A 190 g battery pack, 135 mm long and 38 mm wide, lies against the flat roof of its bay in a household floor robot, and a flat door screwed on from below leaves 1.5 mm under it. The pack's long edges are rounded to 8 mm, so only the middle 22 mm of its underside is flat. Design the part that fills this gap and stops the pack from rattling when the robot bumps into furniture, without straining the door; the place is dry and indoors, and 60,000 a year are wanted.

A hard spacer would rattle or strain the door, because the pack's sleeve varies by some tenths. Foam takes up that spread. I choose a 2 mm sheet, which the 1.5 mm gap squeezes by a quarter.

The pad is 110 x 22 mm. The width is the pack's whole flat strip; any more would hang beside the rounded edges and carry nothing. The length stops 12.5 mm short of each end of the pack, so it needs no careful placing. With a soft foam of about 5 kPa at this squeeze, 110 x 22 mm presses with 12 N, six times the pack's weight of 1.9 N.

A steel-rule die cuts it from sheet in one stroke. The corners have a radius of 2 mm, so they don't lift when the pad is stuck to the door.

CAD program (build123d, mm):

```python
"""Battery pad."""

from build123d import *

def rect(x0, x1, y0, y1, r=0):
    with BuildSketch() as sketch:
        with Locations(((x0 + x1) / 2, (y0 + y1) / 2)):
            Rectangle(abs(x1 - x0), abs(y1 - y0))
        if r:
            fillet(sketch.vertices(), r)
    return sketch.sketch


def pads(points, w, h, r=0):
    return Sketch() + [rect(x - w / 2, x + w / 2, y - h / 2, y + h / 2, r) for x, y in points]


def straight(sketch, z0, z1, mode=Mode.ADD, plane=Plane.XY):
    """Feature: an extrusion without draft, for seats, teeth and low walls."""
    extrude((plane.offset(z0).location * sketch).faces(), amount=abs(z1 - z0), dir=plane.z_dir * (1 if z1 > z0 else -1), mode=mode)


with BuildPart() as pad:
    straight(pads([(0, 0)], 110, 22, 2), 0, 2)

result = pad.part
```
